A wafer dryer's bowl has a face plate, over which a bent polypropylene shroud slides from the rear. Near the plate's upper left corner, this piece keeps the shroud's side at its distance.

- Datum: the plate's flat rear face, and the axis of an M6 x 25 countersunk screw that comes through the plate from the front. The screw reaches 15.5 mm past the rear face.
- The shroud's inner side face lies 14 mm to the left of the screw's axis and parallel to it. The piece must touch it there.
- A lock housing begins 48 mm to the right of the axis.
- The only load is a hand's push on the shroud. The sliding sheet must not be scored.
- Indoor air at 15 to 70 °C, with an occasional splash of deionised water.
- 150 a year.

What matters is a fixed 14 mm between a screw and a sliding sheet. A round spacer 28 mm in diameter gives it however the spacer turns as the screw is tightened. A square block would have to be held straight.

It is 16 mm long and threaded M6 right through. That takes all 15.5 mm of the screw, whose end stays 0.5 mm inside, so no screw tip stands out behind. The shroud rests along the full 16 mm of its side.

I turn it from 6061-T6 bar, with the bore drilled and tapped on the same axis. The aluminium stands the odd splash, and a hand's push is nothing to it. Tumbling takes off the burrs that would scratch the polypropylene.

The model, in build123d:

```python
"""Shroud spacer."""

from functools import cache
from build123d import *

SHROUD_W = 450
SHROUD_T = 5
SHROUD_IN = SHROUD_W / 2 - SHROUD_T
BUTTON_SCREW = (-206, 172)


def outline(corners, plane=Plane.XY):
    with BuildSketch(plane) as sketch:
        with BuildLine():
            Polyline(*corners, close=True)
        make_face()
    return sketch.sketch


def turn(*profile, mode=Mode.ADD):
    """Revolves a profile of (diameter, z) about z."""
    revolve(outline([(d / 2, z) for d, z in profile], Plane.XZ), Axis.Z, mode=mode)


@cache
def make_washer(bore, outside, thick):
    with BuildPart() as washer:
        turn((bore, 0), (outside, 0), (outside, thick), (bore, thick))
    return washer.part


result = make_washer(6, 2 * (SHROUD_IN + BUTTON_SCREW[0]), 16)
```
